Two swivel casters carry each end of a 155 kg indoor robot. This part joins a pair to the chassis. Datum: floor under the robot's middle, front toward -y; the front end is described, and the same piece turned half round must serve the rear.

- Above: a 3 mm steel tray, underside at z = 180. It has 9 mm holes at x = ±100, ±140 and 0, y = -305; 6.6 mm holes at (±121, -250), under the feet of two upright steel walls; and 11 mm holes at (±170, -240), under columns with M10 threads.
- Below: casters with M12 stems 12 long at (±203, -305), seated at z = 155. A jacking post, 25 across, at (0, -305), with an M8 thread in its top for a screw from above the tray. A guard held by M8 screws at (165, -310) and (241, -310).
- At the rear, circuit-board studs stand 3 below the tray at (±79, 311).
- Loads: 350 N a caster; 500 N backward on the pair at axle height, 62.5, at a sill; 800 N up at the jacking post.
- Room: x within ±264, y from -345 to -200.
- 40 a year.

The gap between caster seat and tray is 25 mm, so a solid 100 × 25 flat bar of 6061-T6, sawn to 510, fills it without machining the faces. Drilling and tapping in a jig is the rest.

The thin tray shouldn't take the sill's blow. At the tray's underside that is 500 N × 117.5 mm = 59 N m, and the beam's two rows of screws, 65 apart, turn it into about 900 N. The inner row goes past the sheet: countersunk M10 screws from below into the columns, and M6 threads at ±121.

Jacking is mild. Taken as a beam between the columns, 800 N × 340/4 = 68 N m; over 9,480 mm³ at the 9 mm hole that is 7 MPa.

The M12 threads run right through, and the caster stems fill 12 mm of them. The M8 threads serve tray and guard. Two 4.5 mm holes clear the board's studs. They are in every beam, so one drawing serves front and rear.

The model, in build123d:

```python
"""Caster beam, drawn as the front one. x and y are the robot's; z = 0 is the beam's underside, 155 above the floor."""

from functools import cache
from typing import NamedTuple
from build123d import *

BAY_SCREW_X, BAY_SCREW_Y = 121, 250
COLUMN_X = 170
COLUMN_Y = 240
BEAM_W, BEAM_T, BEAM_L, BEAM_Y, BEAM_SCREWS_X = 100, 25, 510, 275, (-140, -100, 100, 140)
POWER_BOARD = (170, 110)
POWER_BOARD_Y = 262
BOARD_INSET = 6
GUARD_PITCH = 76
GUARD_LUG_Y = 310
CASTER_X = 203
CASTER_Y = 305
PITCH = {3: 0.5, 4: 0.7, 5: 0.8, 6: 1, 8: 1.25, 10: 1.5, 12: 1.75}
CLEAR = {3: 3.4, 4: 4.5, 5: 5.5, 6: 6.6, 8: 9, 10: 11}
Z = Vector(0, 0, 1)
SIDES = (1, -1)
UP = (Align.CENTER, Align.CENTER, Align.MIN)
DOWN = (Align.CENTER, Align.CENTER, Align.MAX)


def corners(x, y):
    return [(sx * x, sy * y) for sx in SIDES for sy in SIDES]


def frame(origin, z, x=None):
    """A place whose z axis points along z."""
    return Location(Plane(Vector(origin), x_dir=x, z_dir=z))


class Bore(NamedTuple):
    """A hole that is drilled, and perhaps tapped, reamed or countersunk."""

    kind: str  # drill, tap, ream, sink
    d: float
    at: tuple
    along: Vector
    depth: float
    blind: bool = False

    @property
    def drill(self):
        return {"tap": round(self.d - PITCH.get(self.d, 0) + 0.001, 1), "ream": self.d - 0.25, "sink": CLEAR.get(self.d)}.get(self.kind, self.d)

    @property
    def drill_depth(self):
        return self.depth + self.blind * {"tap": 3 * PITCH.get(self.d, 0), "ream": 0.5}.get(self.kind, 0)


def bore(holes):
    for hole in holes:
        with Locations(frame(hole.at, -hole.along)):
            if hole.kind == "sink":  # ISO 10642
                Cone(hole.drill / 2, 1.125 * hole.d, 1.125 * hole.d - hole.drill / 2, align=DOWN, mode=Mode.SUBTRACT)
            Cylinder((hole.drill if hole.kind == "sink" else hole.d) / 2, hole.depth, align=DOWN, mode=Mode.SUBTRACT)
            if hole.blind:
                Cylinder(hole.drill / 2, hole.drill_depth, align=DOWN, mode=Mode.SUBTRACT)
                with Locations((0, 0, -hole.drill_depth)):
                    Cone(0, hole.drill / 2, 0.3 * hole.drill, align=DOWN, mode=Mode.SUBTRACT)


JACK_POSTS = [(0, s * CASTER_Y) for s in SIDES]
BEAM_SCREWS = [(x, s * CASTER_Y) for s in SIDES for x in BEAM_SCREWS_X]
BAY_END_SCREWS = corners(BAY_SCREW_X, BAY_SCREW_Y)


def board_holes(size):
    return corners(size[0] / 2 - BOARD_INSET, size[1] / 2 - BOARD_INSET)


POWER_BOARD_POSTS = [(x, POWER_BOARD_Y + y) for x, y in board_holes(POWER_BOARD)]
GUARD_LUGS = [(CASTER_X + s * GUARD_PITCH / 2, -GUARD_LUG_Y) for s in SIDES]


def front_of(points):
    return [(x, y) for x, y in points if y <= -COLUMN_Y]


BEAM_HOLES = [
    *[Bore("tap", d, (*p, BEAM_T), -Z, BEAM_T) for d, points in ((6, BAY_END_SCREWS), (8, BEAM_SCREWS + GUARD_LUGS), (12, corners(CASTER_X, CASTER_Y))) for p in front_of(points)],
    *[Bore("sink", 10, (*p, 0), Z, BEAM_T) for p in front_of(corners(COLUMN_X, COLUMN_Y))],
    *[Bore("drill", CLEAR[8], (*p, BEAM_T), -Z, BEAM_T) for p in front_of(JACK_POSTS)],
    *[Bore("drill", CLEAR[4], (*p, BEAM_T), -Z, BEAM_T) for p in front_of([(x, -y) for x, y in POWER_BOARD_POSTS])],  # room for the board spacers' studs
]


@cache
def make_caster_beam():
    with BuildPart() as beam:
        with Locations((0, -BEAM_Y)):
            Box(BEAM_L, BEAM_W, BEAM_T, align=UP)
        bore(BEAM_HOLES)
    return beam.part


result = make_caster_beam()
```
